This lever locks a drone's plug-in arm and is opened with one finger. Measure from its pivot axis: x outward along the arm, z up.

The pivot is a 3 × 20 mm pin in 3.2 mm bores, in two cheeks 8.5 mm apart. The arm's plug has a notch from x = -17.9 to -11.4, its floor at z = -11.6 and its inner wall leaning inward by 30°; the plug's surface is at z = -10.05. The lever reaches it through a 10 × 10 mm window centred on x = -16. Two pads at y = ±10, from x = -16.4 to -11, have their tops at z = -3. A spring of 6 mm diameter and 0.7 mm wire stands at x = 9, round a peg 4 mm thick and 1.5 mm high, on a flat at z = -6.5, which runs out to x = 15.5; it gives 13 N at 8.5 mm length. The lever lies in an opening 39 mm wide that ends at x = -40 with 15 mm corners.

It should stop at 16° open. The arm can pull outward with 25 N. Rain and dirt are normal; 300 a year.

A pull on the arm must never open the lock. The tooth therefore hangs 11.5 mm below the pin. On the notch's 30° wall the pull closes the lever with an arm of 10.0 mm and opens it with 8.7, so the tooth is drawn in.

I mill the lever from 6061-T6, 6 mm thick, tooth and all. The tooth is 5 mm long and 8 mm wide. Inward of it lies a finger ring with an opening of 26 × 14 mm. The ring is 38 mm wide and has 15 mm corners, so it fits the opening with 0.5 mm at each side.

The spring sits in a 6.4 mm pocket under the tail, 5 mm deep. With 13 N at 9 mm against the ring at about 35 mm, a finger needs some 3.4 N to start it. The tail ends at 13 mm, so that its lower edge meets the flat at 16°, with the tooth clear of the plug. On its way the edge swings in to x = 11.7, and the spring reaches out to 12: with a closed end wall the tail would land on the spring's lowest turn at about 13°, if not sooner. So I mill a slot 6.4 mm wide and 4 mm deep in the underside, from the pocket out through the tail's end. The two side walls, 0.8 mm thick, pass the spring and stop on the flat at 16°, and the 1 mm of end wall left above the slot keeps the spring in. The pin is pressed into a reamed hole and turns in the cheeks.

The model, in CadQuery:

```python
"""Latch lever."""

import cadquery as cq

PRESS = 0.03  # of a dowel in its reamed hole
NOTCH_CORNER = 15
PIVOT_Z = 29
PIVOT_D = 3
LEVER_T, LEVER_HALF, LEVER_L, BRIDGE_X, TAIL_L, TONGUE_W = 6, 19, 38, -11, 13, 8
TOOTH_X = -17.4
TOOTH_L = 5
NOTCH_Z = 17.4
LEVER_SPRING_X = 9
LEVER_POCKET = 5
LEVER_POCKET_D = 6.4
LEVER_SLOT = 4
TOOTH_Z = NOTCH_Z + 0.1 - PIVOT_Z


def block(x0, x1, width, z0, z1):
    return cq.Workplane("XY", origin=(x0, 0, z0)).box(x1 - x0, width, z1 - z0, centered=(False, True, False))


def lever_plate():
    tongue = block(BRIDGE_X, TAIL_L, TONGUE_W, -LEVER_T / 2, LEVER_T / 2)
    eye = (
        block(6.5 - LEVER_L, TOOTH_X, 2 * LEVER_HALF - 12, -LEVER_T / 2, LEVER_T / 2)
        .edges("|Z and >X").fillet(3.5)
        .edges("|Z and <X").fillet(9)
    )
    return (
        block(-LEVER_L, BRIDGE_X, 2 * LEVER_HALF, -LEVER_T / 2, LEVER_T / 2)
        .edges("|Z and <X").fillet(NOTCH_CORNER)
        .union(tongue)
        .edges("|Z").filter(lambda e: abs(e.Center().x - BRIDGE_X) < 0.01).fillet(3.5)
        .cut(eye)
    )


tooth = block(TOOTH_X, TOOTH_X + TOOTH_L, TONGUE_W, TOOTH_Z, 0)
pivot = cq.Workplane("XZ").circle((PIVOT_D - PRESS) / 2).extrude(TONGUE_W, both=True)
pocket = (
    cq.Workplane("XY", origin=(LEVER_SPRING_X, 0, -LEVER_T / 2))
    .circle(LEVER_POCKET_D / 2)
    .extrude(LEVER_POCKET)
)
# the tail passes the spring on its way to the stop
slot = block(LEVER_SPRING_X, TAIL_L, LEVER_POCKET_D, -LEVER_T / 2, LEVER_SLOT - LEVER_T / 2)

result = lever_plate().union(tooth).cut(pivot).cut(pocket).cut(slot)
```
